Two doors close a transformer's cable cabinet, and the high-voltage one may open only after the low-voltage one. We need a hand-turned catch that holds the high-voltage door once the other is open. It must also stop the low-voltage door from shutting if it has been left off.

Measure from the pivot, seen from outside, and from the front face of the high-voltage door's lip.

- Pivot: a 7.9 mm pin whose shoulder is flush with the lip's front. A clip 4.5 mm in front of the shoulder holds a wave washer, 16 mm across and 1.5 mm high as fitted, which presses the catch back with 50 N.
- Lip: starts 12 mm to the left. Pushed by hand, it stands up to 2.5 mm forward until drawn in.
- Low-voltage door, shut: its skin is 20 mm in front, and its seal begins 26 mm to the left.
- Its latch rod: upright, 22 mm wide, centred 31 mm to the right, its near face 11 mm behind the lip's front. While the door closes, the rod leans: it passes the lower catch within 10.2 mm of the pivot, and at the upper catch its near edge passes 27 mm to the right.

Wind may put 100 N on one catch. Sheltered but damp; 600 a year, two per cabinet.

Nose and thumb lever are one piece of 3 mm mild steel, laser-cut and folded. Zinc plating is enough behind a closed door.

The nose points left and reaches 24 mm, so it laps the lip by 12 mm and stops 2 mm short of the seal. Its leading edge is ground to a ramp, 8 mm long and 2.5 mm high, which draws the lip in as the catch turns. The round tip meets the lip 82° off the nose's line (14 cos a + 10 = 12), so the ramp is set there, and has its full height at that point. Set at 50°, it would be only 2.0 mm high there, and a lip that stands 2.5 mm forward would stop the nose. The ramp is 20 mm wide, so that the grinding stays clear of the hole.

The lever hangs down, and its weight helps to keep the catch on. The right-hand edge of lever and round end lies 8 mm from the pivot's centre, flush with the washer, which leaves 2 mm beside the leaning rod. At 10 mm, as on the left, it would leave only 0.2 mm. Play in hinge and rod can use that up, and the low-voltage door would then jam on a catch that is on. Turned off, the lever points right, where the washer's friction holds it, and lies across the rod's path, by 10 mm at the upper catch, so the low-voltage door can't shut. Its end is folded forward to 16 mm for the thumb, 4 mm short of the door's skin.

Wind acts about 18 mm from the pivot. Beside the 8.2 mm hole that gives 100 × 18 / (11.8 × 3² / 6) = 102 MPa, well under yield.

The part in OpenSCAD (millimetres):

```openscad
// Door catch. Its nose lies over the HV door's lip while its thumb lever hangs down; left off, the lever keeps the LV door from shutting.

$fn = 96;

PIN_D = 8;
LINK_T = 3;
RAMP_W = 20;
RAMP_ANGLE = -82;  // where the round tip first meets the lip
RAMP = [8, 2.5];
CATCH_W = 20;
CATCH_NOSE = 24;
CATCH_ARM = 36;
CATCH_TAB = 16;
CATCH_EDGE = 8;  // right-hand edge from the pivot, flush with the washer

eps = 0.01;
m = LINK_T / 2;

function arc(centre, r, from, to) =
    let (steps = $fn / 4)
    [for (i = [0 : steps])
        let (a = from + (to - from) * i / steps)
        centre + r * [cos(a), sin(a)]];

// The section of the arm and its tab, bent square; the inside radius is one thickness.
module folded() {
    bend = [-CATCH_ARM + m + LINK_T, 2 * LINK_T];
    polygon(concat(
        [[0, 0]],
        arc(bend, 2 * LINK_T, 270, 180),
        [[-CATCH_ARM - m, CATCH_TAB], [-CATCH_ARM + m, CATCH_TAB]],
        arc(bend, LINK_T, 180, 270),
        [[0, LINK_T]]
    ));
}

// The wedge that is ground off a latch's tip, at the origin, so that it draws the door onto its seals.
module latch_ramp(run, rise) {
    slope = rise / run;
    rotate([90, 0, 0])
        linear_extrude(RAMP_W, center = true)
            polygon([
                [-run - eps / slope, -eps],
                [eps, -eps],
                [eps, rise + eps * slope]
            ]);
}

// On the leading side of the latch's round tip, RAMP_ANGLE off the latch's line.
module leading_side(reach, width) {
    translate([reach - width / 2, 0, 0])
        rotate([0, 0, RAMP_ANGLE])
            translate([width / 2, 0, 0])
                children();
}

module catch() {
    difference() {
        union() {
            linear_extrude(LINK_T)
                hull() {
                    translate([CATCH_W / 2 - CATCH_NOSE, 0]) circle(d = CATCH_W);
                    circle(d = CATCH_W);
                }
            rotate([90, 0, 90])
                linear_extrude(CATCH_W, center = true)
                    folded();
        }
        translate([0, 0, -eps])
            cylinder(r = PIN_D / 2 + 0.1, h = LINK_T + 2 * eps);
        // The latch rod passes here as the LV door closes.
        translate([CATCH_EDGE, -CATCH_ARM - LINK_T, -eps])
            cube([CATCH_W, CATCH_ARM + LINK_T + CATCH_W, CATCH_TAB + 2 * eps]);
        rotate([0, 0, 180])
            leading_side(CATCH_NOSE, CATCH_W)
                latch_ramp(RAMP[0], RAMP[1]);
    }
}

catch();
```
